Top half of a palm-sized quadcopter's body. Datum: middle of the rotor square, floor z 0, nose toward −y, mm.
- Lower half meets it at z 18.3: body 28 wide, four diagonal arms 8.2 wide, collars 10.6 across. Screws 1.4 across enter 4 deep at (±7.5, ±15.2). A sprung loop outside each collar has its bar's underside at z 19.5, radius 5.65.
- Motors 6 across at (±23, ±23), tops at z 27.5, need cooling air; 3.3 hubs turn above them. Two 0.6 leads from each motor pass through its collar into the arm at z 20.4.
- Nose and tail grooves: |y| 18.75 to 20, floor radii 9.85 and 8.75, with keys 1.05 high on the parting.
- Flight board top: z 19.5. Wi-Fi board, 19 x 26: back at z 27.2, screws at (−3.5, −4.5) and (3.5, 10.5).
- Lamp flanges, 3.8 across: z 18.3, radius 23 on the diagonals.
- 40 N on the back; 14 N up at one pod.
- 100,000 a year.

Motors, boards and lamps all need exact seats, and 100,000 a year pays for a mould that forms them together. I use ABS with 0.95 mm walls and 0.8° of draft. Only the faces that grip the motors and lamps are straight: over 5.6 mm, that draft would change a motor's bore by 0.16 mm, twice its interference.

Each sleeve has four ribs that grip the can with 0.08 mm of interference over 5.6 mm, and a shoulder above takes the thrust. Four windows cool the can. They also let the cavity steel reach the core, so the mould needs no slides.

Two arches across the back stiffen it against the 40 N, and their ledges seat the Wi-Fi board with air on both faces. Posts 3 mm across take the screws, and ribs beside them stop the flight board at z 19.5.

The lug on each collar reaches radius 5.95, so the loop catches it by 0.3 mm. Its top lies 0.15 mm under the bar. In each arm, a rib and two cheeks grip the lamp's flange and leave room for its wires.

CAD program (FreeCAD, mm):

```python
"""Upper shell."""

import math
import FreeCAD as App
import Part
from FreeCAD import Vector

SPACING = 46
POD_AT = SPACING / math.sqrt(2)
ROTORS = {"front left": -45, "front right": -135, "rear right": 135, "rear left": 45}  # heading of each arm
ARMS = tuple(ROTORS.values())
SPLIT = 18.3  # parting of the shells, and axis of nose and tail
WALL, RIB = 0.95, 0.9
DRAFT = 0.8
PLAY = 0.15  # between moulded pieces, which stray by 0.1
HALF_LENGTH, HALF_WIDTH, BACK = 20, 14, 15.1
WAIST = 11.5  # the body is straight this far each way
NOSE_R, TAIL_R = 11.6, 10.5
LIP = 1.6  # the end walls reach in this far, into the grooves of nose and tail
LEAD_IN = 0.3
KEY_H, KEY_OUT = 1, 0.85  # two keys on the parting keep nose and tail level
ARM_ROOT, ARM_W, ARM_UP, ARM_BLEND, COLLAR_BLEND = 12, 4.1, 4.3, 1, 0.5
COLLAR_R = 5.3
COLLAR_TOP = 22.9
COLLAR_BORE = 4.25
SLEEVE_R, SLEEVE_TOP, SLEEVE_BORE = 4.5, 28.1, 3.5
NECK_R, NECK_LOW, NECK_TIP_R, NECK_TOP, NECK_BORE = 3.3, 28.7, 2.95, 32.3, 2.25
WINDOW_W, WINDOW_LOW, WINDOW_CORNER = 2, 24, 0.4
LOOP_BAR = 19.5
LOOP_TOP = 21.3
LUG_R, LUG_W = 5.95, 3.3  # the lug stands out no further than the loop can bend
WIRE_SLOT_W = 2.4
POSTS = [(x * 7.5, y * 15.2) for x in (1, -1) for y in (1, -1)]
POST_D, PILOT_D, PILOT_DEPTH, BRACE_LOW = 3, 1.1, 5.5, 28
TOWER_D = 4.8
ARCH_Y, ARCH_LOW, LEDGE = 4.5, 29.5, 2
MOTOR_D = 6
MOTOR_TOP = 27.5
MOTOR_GRIP, GRIP_L = 0.08, 5.6  # interference and length of the can's seat in the sleeve's ribs
PCB, WIFI_PCB, BOARD_PLAY = 0.8, 0.6, 0.25
BOARD_Z = 18.7
WIFI_Z, WIFI_L, WIFI_W = 27.2, 26, 19  # WIFI_Z is its bare back; the parts hang below
WIFI_POSTS = [(-3.5, -ARCH_Y), (3.5, 10.5)]
LAMP_AT = 23
LAMP_SEAT = SPLIT
LAMP_FLANGE = 0.8
LAMP_FLANGE_D, LAMP_GRIP = 3.8, 0.08
SLOPE = math.tan(math.radians(DRAFT))
X, Y, Z = Vector(1, 0, 0), Vector(0, 1, 0), Vector(0, 0, 1)


def turned(points, start=0, angle=360):
    """A solid of revolution about z from (radius, height) points, turned on from the start angle."""
    corners = [Vector(r, 0, z) for r, z in points]
    face = Part.Face(Part.makePolygon(corners + corners[:1]))
    return face.rotated(Vector(), Z, start).revolve(Vector(), Z, angle)


def rib(at, length, width, start, end):
    """A drafted block that has the given size at its free end, z = start, and grows toward its root, z = end."""
    grow = SLOPE * abs(end - start)
    low, high = (0, grow) if start < end else (grow, 0)
    x, y = length / 2, width / 2
    block = Part.makeWedge(-x - low, min(start, end), -y - low, -y - high, -x - high,
                           x + low, max(start, end), y + low, y + high, x + high)
    block.Placement = App.Placement(Vector(at[0], at[1], 0), App.Rotation(X, 90))
    return block


def slot(at, length, width, start, end):
    """A drafted block along x whose free end, the lower one, has round corners."""
    block = rib(at, length, width, start, end)
    edges = [e for e in block.Edges if e.BoundBox.ZMax < start + 0.1 and e.BoundBox.YLength < 0.1]
    return block.makeFillet(WINDOW_CORNER, edges)


def prism(normal, points, length):
    """An outline on the plane across x or y, drawn out evenly to both sides."""
    corners = [Vector(0, u, v) if normal.x else Vector(u, 0, v) for u, v in points]
    face = Part.Face(Part.makePolygon(corners + corners[:1]))
    return face.translated(normal * (-length / 2)).extrude(normal * length)


def mirrored(half):
    """A whole outline from its right half."""
    return half + [(-u, v) for u, v in reversed(half)]


def rounded(corners):
    """A face on the XZ plane from (radius, height, rounding) corners; the first one is sharp."""
    points = [Vector(r, 0, z) for r, z, rounding in corners]
    edges, last = [], points[0]
    for i in range(1, len(points)):
        point, radius = points[i], corners[i][2]
        back = (points[i - 1] - point).normalize()
        on = (points[(i + 1) % len(points)] - point).normalize()
        half = back.getAngle(on) / 2
        start, end = point + back * (radius / math.tan(half)), point + on * (radius / math.tan(half))
        edges.append(Part.makeLine(last, start))
        if radius:
            middle = point + (back + on).normalize() * (radius / math.sin(half) - radius)
            edges.append(Part.Arc(start, middle, end).toShape())
        last = end
    edges.append(Part.makeLine(last, points[0]))
    return Part.Face(Part.Wire(edges))


def spline(points, start, end):
    """A cubic spline through points at parameters 0, 1, 2..., with the given derivatives at its ends."""
    n = len(points) - 1
    loads = [(points[1] - points[0] - start) * 6]
    loads += [(points[k + 1] - points[k] * 2 + points[k - 1]) * 6 for k in range(1, n)]
    loads += [(end - points[n] + points[n - 1]) * 6]
    pivots = [2.0] + [4.0] * (n - 1) + [2.0]
    for k in range(1, n + 1):
        loads[k] = loads[k] - loads[k - 1] * (1 / pivots[k - 1])
        pivots[k] -= 1 / pivots[k - 1]
    bends = [Vector()] * (n + 1)  # second derivatives
    bends[n] = loads[n] * (1 / pivots[n])
    for k in range(n - 1, -1, -1):
        bends[k] = (loads[k] - bends[k + 1]) * (1 / pivots[k])
    poles = [points[0], points[0] + start * (1 / 3)]
    poles += [points[k] - bends[k] * (1 / 6) for k in range(1, n)]
    poles += [points[n] - end * (1 / 3), points[n]]
    curve = Part.BSplineCurve()
    curve.buildFromPolesMultsKnots(poles, [4] + [1] * (n - 1) + [4], [float(k) for k in range(n + 1)], False, 3)
    return curve.toShape()


def girth(y, full, power, inset):
    """Half a size of the body at y: full along the waist, falling to the round of nose or tail."""
    def outside(at):
        end = NOSE_R if at < 0 else TAIL_R
        return full - (full - end) * (max(abs(at) - WAIST, 0) / (HALF_LENGTH - WAIST)) ** power
    return outside(y) - inset * math.hypot(1, (outside(y + 0.05) - outside(y - 0.05)) / 0.1)


def hull_section(y, inset):
    """The upper half of a section of the body: a round back. Flanks and ends lean in from the parting."""
    wide, high = girth(y, HALF_WIDTH, 2.5, inset), girth(y, BACK, 2, inset)
    fullness = 2 + 0.2 * (1 - (max(abs(y) - WAIST, 0) / (HALF_LENGTH - WAIST)) ** 2)
    lean, points = SLOPE * y / (HALF_LENGTH - inset), []
    for k in range(13):
        c, s = math.cos(math.pi * k / 12), math.sin(math.pi * k / 12) * (k < 12)
        r = (abs(c) ** fullness + s ** fullness) ** (-1 / fullness)
        points.append(Vector((wide - 0.02 * high * r * s) * r * c, y - lean * high * r * s, SPLIT + high * r * s))
    ways = [Vector(-0.02, -lean * way, way) * (high * math.pi / 12) for way in (1, -1)]
    return Part.Wire([spline(points, *ways), Part.makeLine(points[-1], points[0])])


def hull(inset=0):
    """The back of the body, solid, inset from the skin."""
    sections = [hull_section((HALF_LENGTH - inset) * (k / 8 - 1), inset) for k in range(17)]
    loft = Part.makeLoft(sections, False, False, False, 8)
    crown = max(loft.Faces, key=lambda f: f.CenterOfMass.z)
    # a flat floor on the parting, and flat ends
    sides = [e for e in crown.Edges if e.CenterOfMass.z < SPLIT + 1]
    sills = [Part.makeLine(*[v.Point for v in crown.Vertexes if v.Y * way > 0]) for way in (-1, 1)]
    floor = Part.Face(Part.Wire([sides[0], sills[0], sides[1], sills[1]]))
    skin = Part.makeCompound([crown, floor, Part.Face(sections[0]), Part.Face(sections[-1])])
    skin.sewShape(1e-5)
    return Part.makeSolid(skin)


def arm(inset=0, end=POD_AT):
    """The top half of an arm along +x, solid."""
    wide, high = ARM_W - inset, ARM_UP - inset
    left, right = Vector(ARM_ROOT, -wide, SPLIT), Vector(ARM_ROOT, wide, SPLIT)
    ellipse = Part.Ellipse(Vector(ARM_ROOT, 0, SPLIT + high), right, Vector(ARM_ROOT, 0, SPLIT))
    outline = Part.Wire([ellipse.toShape(-math.pi / 2, 0), ellipse.toShape(0, math.pi / 2), Part.makeLine(right, left)])
    return Part.Face(outline).extrude(X * (end - ARM_ROOT))


def round_arms(part):
    return [part.rotated(Vector(), Z, heading) for heading in ARMS]


def at_pods(part):
    return round_arms(part.translated(X * POD_AT))


def end_openings(radius_less, length):
    """The round mouths for nose and tail, from the inside of the body outward."""
    inner = HALF_LENGTH - 2
    mouths = []
    for way, r in ((-1, NOSE_R), (1, TAIL_R)):
        mouth = Part.makeCylinder(r - radius_less, length)
        mouth.Placement = App.Placement(Vector(0, way * inner, SPLIT), App.Rotation(X, -90 * way))
        mouths.append(mouth)
    return mouths


def key_seats():
    """The ends of the lips are let in for the keys, and chamfered to find the grooves"""
    roof, land = SPLIT + KEY_H / 2, WALL / 2 - LEAD_IN
    half = [(land, roof), (WALL / 2 + 0.1, roof + LEAD_IN + 0.1), (WALL / 2 + 0.1, SPLIT - 1)]
    return [prism(X, mirrored(half), 2 * (r - LIP + KEY_OUT)).translated(Y * (way * (HALF_LENGTH - WALL / 2)))
            for way, r in ((-1, NOSE_R), (1, TAIL_R))]


def blended_arm():
    """Half an arm, whose end flows into the collar."""
    collar = Part.makeCone(COLLAR_R - 0.06, COLLAR_R - 0.26, 6, Vector(POD_AT, 0, SPLIT))
    part = arm().fuse(collar).removeSplitter()
    edges = [e for e in part.Edges if isinstance(e.Curve, Part.BSplineCurve) and e.CenterOfMass.z > SPLIT + 1]
    part = part.makeFillet(COLLAR_BLEND, edges)
    height = COLLAR_TOP - SPLIT - 0.2
    return part.common(Part.makeBox(POD_AT - COLLAR_R / 2, 3 * ARM_W, 2 * height, Vector(0, -1.5 * ARM_W, SPLIT - height)))


def bare_shell():
    """Half the body with its four arms, blended at their roots and hollowed."""
    part = hull().fuse(round_arms(blended_arm())).removeSplitter()
    roots = []
    for e in part.Edges:
        at = e.CenterOfMass
        if (isinstance(e.Curve, Part.BSplineCurve) and at.z > SPLIT + 1
                and 6 < abs(at.y) < HALF_LENGTH - 1 and abs(at.x) < HALF_WIDTH + 0.1):
            roots.append(e)
    part = part.makeFillet(ARM_BLEND, roots)
    part = part.cut(hull(WALL))
    part = part.cut(round_arms(arm(WALL, POD_AT - COLLAR_R + 0.2)))
    part = part.cut(end_openings(LIP, 3))
    return part.cut(key_seats())


def motor_ribs(profile, root):
    """Four ribs between the openings of a pod, from their outline (radius, z); they thicken toward z = root."""
    part = prism(Y, profile, 2 * RIB).common(rib((COLLAR_R / 2, 0), COLLAR_R + 1, RIB, SPLIT, root))
    return [part.rotated(Vector(), Z, 45 + 90 * k) for k in range(4)]


def sleeve_windows():
    window = slot((NECK_R + 1.45, 0), 3, WINDOW_W, WINDOW_LOW, NECK_LOW + 2)
    return [window.rotated(Vector(), Z, 90 * k) for k in range(4)]


def upper_pod():
    """Upper collar, sleeve and neck, solid, with the lug that the loop hooks over."""
    lean = 0.1
    outline = rounded([(0, SPLIT, 0), (COLLAR_R, SPLIT, 0), (COLLAR_R - lean, COLLAR_TOP, 0.35), (SLEEVE_R, COLLAR_TOP, 0),
                       (SLEEVE_R - 0.13, SLEEVE_TOP, 0.7), (NECK_R, NECK_LOW, 0.7), (NECK_TIP_R, NECK_TOP, 0.2), (0, NECK_TOP, 0)])
    pod = outline.rotated(Vector(), Z, 180).revolve(Vector(), Z, 360)  # the seam is hidden in the arm
    lug = turned([(COLLAR_R - 0.3, SPLIT), (COLLAR_R + 0.1, SPLIT), (LUG_R, LOOP_BAR - 0.45), (LUG_R, LOOP_BAR - PLAY),
                  (COLLAR_R - 0.3, LOOP_BAR - PLAY)], -30, 60)
    return pod.fuse(lug.common(rib((COLLAR_R, 0), 4, LUG_W, SPLIT - 1, LOOP_TOP))).removeSplitter()


def upper_pod_room():
    """The motor's room: ribs grip the can, and the neck's shoulder takes its thrust"""
    grip = (MOTOR_D - MOTOR_GRIP) / 2
    room = turned([(0, SPLIT), (COLLAR_BORE, SPLIT), (COLLAR_BORE - 0.15, COLLAR_TOP - 1), (SLEEVE_BORE + 0.05, COLLAR_TOP - 1),
                   (SLEEVE_BORE - 0.1, MOTOR_TOP), (NECK_BORE + 0.15, MOTOR_TOP), (NECK_BORE, NECK_TOP), (0, NECK_TOP)], 45)
    room = room.cut(motor_ribs([(grip + 0.5, SPLIT), (COLLAR_R, SPLIT), (COLLAR_R, MOTOR_TOP), (grip - 0.2, MOTOR_TOP),
                                (grip - 0.2, MOTOR_TOP - GRIP_L + 1), (grip + 0.1, MOTOR_TOP - GRIP_L - 0.5)], MOTOR_TOP))
    can = Part.makeCylinder(grip, MOTOR_TOP - SPLIT, Vector(0, 0, SPLIT))
    wire_slot = rib((-COLLAR_R + 0.6, 0), 2.2, WIRE_SLOT_W, SPLIT + 2.8, SPLIT)
    return room.fuse(can).fuse([wire_slot] + sleeve_windows())


def upper_fittings():
    """Screw posts with shoulders for the flight board, and braces between them. Two arches stiffen the back; the Wi-Fi board is screwed
    against their ledges, with air on both its faces"""
    crown, side, end = SPLIT + BACK, WIFI_W / 2 + BOARD_PLAY, WIFI_L / 2 + BOARD_PLAY
    room = prism(Y, mirrored([(side + 0.8, WIFI_Z - 2), (side + 0.02, WIFI_Z - 0.6), (side, WIFI_Z), (side - LEDGE, WIFI_Z),
                              (side - LEDGE - 1.5, ARCH_LOW)]), WIFI_L)
    parts = [rib((0, way * ARCH_Y), 2 * HALF_WIDTH, RIB, WIFI_Z - 1.6, crown).cut(room) for way in (1, -1)]
    for x, y in POSTS:
        post = turned([(0, SPLIT), (POST_D / 2 - 0.2, SPLIT), (POST_D / 2, SPLIT + 0.2), (POST_D / 2 + SLOPE * BACK, crown), (0, crown)])
        parts.append(post.translated(Vector(x, y, 0)))
        parts.append(rib((x - math.copysign(TOWER_D / 4, x), y), TOWER_D / 2, RIB + 0.1, BOARD_Z + PCB, crown))
    for x, y in WIFI_POSTS:
        post = turned([(0, WIFI_Z), (POST_D / 2, WIFI_Z), (POST_D / 2 + SLOPE * (crown - WIFI_Z), crown), (0, crown)])
        parts.append(post.translated(Vector(x, y, 0)))
    parts += [rib((0, way * POSTS[0][1]), 2 * POSTS[0][0], RIB, BRACE_LOW, crown) for way in (1, -1)]
    guide = prism(X, [(end + 0.5, WIFI_Z - 1), (POSTS[0][1] - 0.1, WIFI_Z - 1), (POSTS[0][1], crown), (end - 0.08, crown), (end, WIFI_Z - 0.4)], 2)
    guide = guide.common(rib((0, end), RIB, 6, WIFI_Z - 1, crown))
    parts += [guide.translated(X * 0.5).rotated(Vector(), Z, turn) for turn in (0, 180)]
    return parts[0].multiFuse(parts[1:]).removeSplitter().common(hull(WALL / 2))


def pilot(depth):
    """For a screw 1.4 that forms its own thread"""
    return turned([(0, 0), (PILOT_D / 2 + 0.15, 0), (PILOT_D / 2 + 0.03, 0.2), (PILOT_D / 2 - 0.07, depth), (0, depth)])


def lamp_cradle():
    """A rib and two cheeks grip the lamp's flange; the wires pass between them"""
    crown, grip, top = SPLIT + ARM_UP, (LAMP_FLANGE_D - LAMP_GRIP) / 2, LAMP_SEAT + LAMP_FLANGE
    cradle = rib((LAMP_AT, 0), LAMP_FLANGE_D + 2.2, RIB + 0.1, SPLIT, crown)
    cradle = cradle.fuse([rib((LAMP_AT, way * (grip + 0.9)), RIB + 0.1, 2, SPLIT, crown) for way in (1, -1)])
    cradle = cradle.common(arm(WALL / 2))
    flange = turned([(0, SPLIT), (grip + 0.2, SPLIT), (grip, SPLIT + 0.25), (grip, top), (0, top)], 45)
    return cradle.cut(flange.translated(X * LAMP_AT))


def make_upper_shell():
    shell = bare_shell().fuse(at_pods(upper_pod()))
    shell = shell.cut(at_pods(upper_pod_room()))
    shell = shell.fuse(upper_fittings())
    shell = shell.fuse(round_arms(lamp_cradle()))
    shell = shell.cut([pilot(PILOT_DEPTH).translated(Vector(x, y, SPLIT)) for x, y in POSTS])
    shell = shell.cut([pilot(PILOT_DEPTH - WIFI_PCB).translated(Vector(x, y, WIFI_Z)) for x, y in WIFI_POSTS])
    return shell.removeSplitter()


result = make_upper_shell()
Part.show(result)
```
